- Turns the inner of two concentric shafts in a robot's wrist.
- It sits on a ground steel shaft of Ø8.006, from the shaft's shoulder (datum 0) to 11 at most. There the hollow outer shaft begins, with a bore of 14, and turns at another speed with a gear of Ø34 on its end.
- The driving gear has module 1, 32 teeth, a 20° pressure angle and 8 of face, from 0 to 8, at 32 between axes.
- The pocket round it is Ø42.
- 1.8 N m at the peak, reversing, at up to 5,000 rpm, in grease.
- The shaft is too slim to be cut into. 60 a year.

With 32 between axes, module 1 and 32 teeth opposite, this gear also has 32 teeth. Its tips are at Ø34 and leave 4 to the pocket's wall. A keyway would weaken an 8 mm shaft, so the gear is held by its fit alone: a bore of 7.98 on 8.006 is 0.026 tight. Over the 8 mm of toothed width that presses with some 317 MPa and holds 0.12 × 317 × 201 × 4 = 30,600 N mm, or 30.6 N m, many times the peak. A hub 3 long adds to the seat, in the gap between the teeth and the gear on the outer shaft. At Ø10.6 it is smaller than that shaft's bore, so the two can't rub. The blank is turned from 16MnCr5, hobbed and case-hardened against wear, and the bore is ground last, because hardening moves it.

CAD program (FreeCAD, mm):

```python
"""Inner shaft gear."""

import math
import FreeCAD as App
import Part
from FreeCAD import Vector

module, teeth, width = 1, 32, 8
bore, hub, hub_l = 7.98, 10.6, 3
BACKLASH = 0.1  # of the module, on each gear


def polar(r, angle):
    return Vector(r * math.cos(math.radians(angle)), r * math.sin(math.radians(angle)), 0)


def involute(angle):
    return math.tan(angle) - angle


def spur_outline():
    """Involute teeth of 20 degrees, the first on +x."""
    # The fillet that the hob leaves at each root is left off
    pitch = module * teeth / 2
    base, root, tip = pitch * math.cos(math.radians(20)), pitch - 1.25 * module, pitch + module
    middle = (base + tip) / 2 - 0.15 * module

    def half(r):
        return math.degrees((math.pi / 2 - BACKLASH) / teeth + involute(math.radians(20)) - involute(math.acos(min(base / r, 1))))

    edges = []
    for k in range(teeth):
        a = k * 360 / teeth
        low_0, low_1 = a - half(base), a + half(base)
        tip_0, tip_1 = a - half(tip), a + half(tip)
        next_low = a + 360 / teeth - half(base)
        edges += [
            Part.LineSegment(polar(root, low_0), polar(base, low_0)).toShape(),
            Part.Arc(polar(base, low_0), polar(middle, a - half(middle)), polar(tip, tip_0)).toShape(),
            Part.Arc(polar(tip, tip_0), polar(tip, a), polar(tip, tip_1)).toShape(),
            Part.Arc(polar(tip, tip_1), polar(middle, a + half(middle)), polar(base, low_1)).toShape(),
            Part.LineSegment(polar(base, low_1), polar(root, low_1)).toShape(),
            Part.Arc(polar(root, low_1), polar(root, a + 180 / teeth), polar(root, next_low)).toShape(),
        ]
    return Part.Face(Part.Wire(edges))


# Teeth from z = 0, the hub above them
b, top = bore / 2, width + hub_l
gear = spur_outline().extrude(Vector(0, 0, width))
gear = gear.fuse(Part.makeCylinder(hub / 2, hub_l, Vector(0, 0, width)))

# Bore, chamfered at both ends
profile = [(0, 0), (b + 0.3, 0), (b, 0.3), (b, top - 0.3), (b + 0.3, top), (0, top), (0, 0)]
bore_tool = Part.Face(Part.makePolygon([Vector(r, 0, z) for r, z in profile]))
gear = gear.cut(bore_tool.revolve(Vector(0, 0, 0), Vector(0, 0, 1), 360))

result = gear
Part.show(result)
```
